Outer cover of a benchtop centrifuge, enclosing 230 V parts; 2,000 a year. Datum: bench under the deck's middle, x right, y back, z up.

- Deck top z 225, with a 256 mm chamber opening centred at (0, 20). A seal loads its edge with 55 N.
- Steel base inside, from z 20. M3 countersunk side screws at y −47 and 104, z 28. Its rear wall ends at y 154, z 220.5 and must prop the deck; the mains inlet on it, at z 56, must be reachable.
- M4 hinge screws through the back: x ±69.5 and ±95.5, z 195 and 213.
- A 4 mm lid hook enters at (37, −131). The lock's M4 countersunk screws: (6, −136.5), (68, −136.5).
- Control panel 280 x 117.5, leaning 21°, centred at y −194, z 165.5; its 214 x 78 board stands behind. Four 2.9 screws, ±120 across, 12 below and 44 above centre.
- A 6 mm plug: left side, y −131, z 200.

Stay within 330 x 440. Expect spills.

The cover joins a deck, a sloping front and a wide opening, and spills run over all of them. One injection moulding has no seams there, and 2,000 a year pays for the tool. Flame-retardant ABS suits the mains parts inside.

Walls are 3 mm with inside corners of R1.5. Left solid, the bars above and below the panel's recess would be nearly 7 mm thick and leave sink marks on the front. So the side core behind the panel hollows them from behind, to 3 mm over most of their length and about 4 mm at their ends. The upper hollow is a narrow groove with corners of R0.5, and 2 mm of wall stays between it and the recess. The underside of the overhang below the panel is 3 mm too: its inner face runs parallel to the outer one, as a flatter one would make it 5 mm thick at its back, and that would also sink. The sides lean in 1.3° as draft, from 291 mm wide at the foot to 282 at the deck. The back wall stops at z 180: below that the steel wall closes the rear, and the inlet stays reachable. Four ribs reach 1.5 mm below the deck to the steel wall's top edge, so the deck is propped there.

The panel sits in a recess 4 mm deep, with a 226 x 90 window that lets its board through. The hook's slot has a rim 1 mm high against spills, and narrows to 22 x 7.6 to guide the hook. The screw holes are drilled in a jig.

CAD program (build123d, mm):

```python
"""Housing."""

from math import cos, radians, sin, tan
from build123d import *

CUT = Mode.SUBTRACT
WALL, EDGE_R, DRAFT = 3, 2.5, 1.3
LEAN = tan(radians(DRAFT))
INSIDE_R = WALL / 2  # the mouldings' inside corners
HALF_W, Y_REAR, Y_APRON, Y_PLINTH = 145.5, 163, -217, -193
Z_BASE, Z_PLINTH, Z_STEP, Z_APRON, Z_DECK = 20, 53, 64, 106, 225
Z_BAND = 180  # below it the base's steel wall closes the rear
DECK_RIBS = [(x, Y_REAR - (Z_DECK - Z_BASE) * LEAN - WALL - INSIDE_R) for x in (-124, -41, 41, 124)]  # they land on that wall's top edge
Y_SLIDE = -155  # the side walls thicken in front of it, as draft for the core behind the apron
SLOPE = 21
Y_DECK = Y_APRON + (Z_DECK - Z_APRON) * tan(radians(SLOPE))
PANEL = Plane((0, (Y_APRON + Y_DECK) / 2, (Z_APRON + Z_DECK) / 2), (1, 0, 0), (0, -cos(radians(SLOPE)), sin(radians(SLOPE))))
RIGHT = Plane((HALF_W, 0, Z_BASE), (0, 1, 0), (1, 0, LEAN))
LEFT = Plane((-HALF_W, 0, Z_BASE), (0, -1, 0), (-1, 0, LEAN))
SIDE_SCREWS = [side.location * Pos(s * y, 8) for side, s in ((RIGHT, 1), (LEFT, -1)) for y in (-47, 104)]
Y_AXIS, DECK_HOLE_R = 20, 128
AXIS = Pos(0, Y_AXIS)
X_SLOT, Y_LOCK, SLOT, SLOT_RIM = 37, -131, (22.6, 11.5), (33, 19, 1)
THROAT = (22, 7.6)  # the slot narrows to this, and leads the hook into the lock
DECK_SCREWS = [Pos(X_SLOT + x, Y_LOCK - 5.5, Z_DECK) for x in (-31, 31)]
PLUG, PLUG_D = LEFT.location * Pos(-Y_LOCK, 180), 6  # covers the emergency release cord
RECESS, FASCIA_TOP, FASCIA_FOOT, FASCIA_HALF = 4, 58, -59.5, (137.3, 140)
WINDOW = (226, 90)
FASCIA_BOSSES = [(u, v) for u in (-120, 120) for v in (-12, 44)]
HINGE_PITCH = 165
LEAF_T = 4
Z_HINGE = 231
HINGE_OUT = 8
Y_HINGE = Y_REAR - (Z_HINGE - Z_BASE) * LEAN + HINGE_OUT
HINGES = [Pos(s * HINGE_PITCH / 2, Y_HINGE, Z_HINGE) for s in (-1, 1)]
WALL_LEAF_HOLES = [Location((x, LEAF_T - HINGE_OUT, z), (-90, 0, 0)) for x in (-13, 13) for z in (-18, -36)]
HINGE_SCREWS = [hinge * Rot(DRAFT, 0, 0) * hole for hinge in HINGES for hole in WALL_LEAF_HOLES]


def half_width(z):
    return HALF_W - (z - Z_BASE) * LEAN


def housing_side(inset, slope_inset):
    """The side view's corners from the foot of the plinth to the deck's front edge."""
    slope_y = lambda z: Y_APRON + (z - Z_APRON) * tan(radians(SLOPE)) + slope_inset / cos(radians(SLOPE))
    knee = Z_APRON - (slope_y(Z_APRON) - Y_APRON - inset) / tan(radians(SLOPE))
    return [(Y_PLINTH + inset, Z_BASE - inset), (Y_PLINTH + 0.5 + inset, Z_PLINTH + 0.7 * inset), (Y_APRON - 1 + inset, Z_STEP + 0.7 * inset),
            (Y_APRON + inset, knee), (slope_y(Z_DECK - inset), Z_DECK - inset)]


def housing_body(inset=0, slope_inset=0):
    """The solid outside, or with insets the room inside, which narrows behind the apron for its side core."""
    low, top = Z_BASE - inset, Z_DECK - inset
    with BuildPart() as body:
        for y, less in ((Y_APRON - 5, inset * 1.2), (Y_SLIDE, inset), (Y_REAR + 20, inset)):
            with BuildSketch(Plane.XZ.offset(-y)):
                Polygon(*[(s * (half_width(z) - less), z) for s, z in ((1, low), (1, top), (-1, top), (-1, low))], align=None)
        loft(ruled=True)
        rear = lambda z: Y_REAR - (z - Z_BASE) * LEAN - inset
        opening = [(rear(Z_BAND), Z_BAND), (Y_REAR + 10, Z_BAND), (Y_REAR + 10, low)] if inset else [(Y_REAR, low)]
        with BuildSketch(Plane.YZ) as side:
            Polygon(*housing_side(inset, slope_inset), (rear(top), top), *opening, align=None)
            if not inset:
                fillet(side.vertices().sort_by_distance((Y_PLINTH, Z_PLINTH))[0], INSIDE_R)  # under the apron
        extrude(amount=HALF_W + 5, both=True, mode=Mode.INTERSECT)
        corners = [e for e in body.edges() if e.center().Z > Z_BASE + 1 and (e.center() - Vector(0, Y_PLINTH, Z_PLINTH)).length > 2]
        if inset:
            corners = [e for e in corners if e.center().Y < Y_SLIDE - 1 or e.center().Y > Y_SLIDE + 1 and e.center().Z > Z_BAND + 1]
        fillet(corners, INSIDE_R if inset else EDGE_R)
    return body.part


def fascia_outline(foot, more=0):
    top, low = (half + more for half in FASCIA_HALF)
    return [(-low, foot), (low, foot), (top, FASCIA_TOP + more), (-top, FASCIA_TOP + more)]


def housing_recess():
    """The fascia's seat and the window behind it, both open toward the front."""
    with BuildPart() as recess:
        for w, foot, more in ((1, FASCIA_FOOT - 2.4, 0.45), (-RECESS, FASCIA_FOOT - 0.2, 0.25)):
            with BuildSketch(PANEL.offset(w)):
                Polygon(*fascia_outline(foot, more), align=None)
        loft()
        with BuildSketch(PANEL.offset(-RECESS)):
            RectangleRounded(*WINDOW, 4)
        extrude(amount=WALL + 1, dir=(0, 1, 0))
    return recess.part


def housing_cores():
    """The side core's ridges, which hollow the bars above and below the recess from behind, against sink marks."""
    above = [(2, -3.2), (1.6, -4.3), (8, -6.8), (8, -3.2)]  # from the deck's front edge
    below = [(3, -0.8), (3.5, -14), (10, -14), (10, -0.4)]  # from the apron's top edge
    with BuildPart() as cores:
        for y, z, corners, radius in ((Y_DECK, Z_DECK, above, 0.5), (Y_APRON, Z_APRON, below, INSIDE_R)):
            with BuildSketch(Plane.YZ) as section:
                Polygon(*[(y + back, z + up) for back, up in corners], align=None)
                fillet(section.vertices().sort_by(Axis.X)[:2], radius)
            extrude(amount=half_width(z) - WALL - 1, both=True)
    return cores.part


def housing_moulding():
    with BuildPart() as housing:
        add(housing_body())
        add(housing_body(WALL, RECESS + WALL), mode=CUT)
        add(housing_cores(), mode=CUT)
        add(housing_recess(), mode=CUT)
        with BuildSketch(Plane.XY.offset(Z_DECK - WALL)), Locations(DECK_RIBS):
            Rectangle(2, 5)
        extrude(amount=-INSIDE_R)
        with Locations(AXIS * Pos(0, 0, Z_DECK)):
            Cylinder(DECK_HOLE_R, 3 * WALL, mode=CUT)
        with BuildSketch(Plane.XY.offset(Z_DECK)), Locations((X_SLOT, Y_LOCK)):
            RectangleRounded(*SLOT_RIM[:2], 2)
        extrude(amount=SLOT_RIM[2], taper=10)
        for z, size in ((Z_DECK - WALL, THROAT), (Z_DECK + SLOT_RIM[2], SLOT)):
            with BuildSketch(Plane.XY.offset(z)), Locations((X_SLOT, Y_LOCK)):
                RectangleRounded(*size, 1)
        loft(mode=CUT)
    return housing.part


with BuildPart() as housing:
    add(housing_moulding())
    with Locations(DECK_SCREWS):
        CounterSinkHole(2.25, 4.5, 4, 90)
    with Locations(SIDE_SCREWS):
        CounterSinkHole(1.7, 3.4, 4, 90)
    with Locations([screw * Pos(0, 0, -LEAF_T) for screw in HINGE_SCREWS]):
        Hole(2.25, 4)
    with Locations(PLUG):
        Hole(PLUG_D / 2, 4)
    with Locations(PANEL.offset(-RECESS)), Locations(FASCIA_BOSSES):
        Hole(1.7, 4)

result = housing.part
```
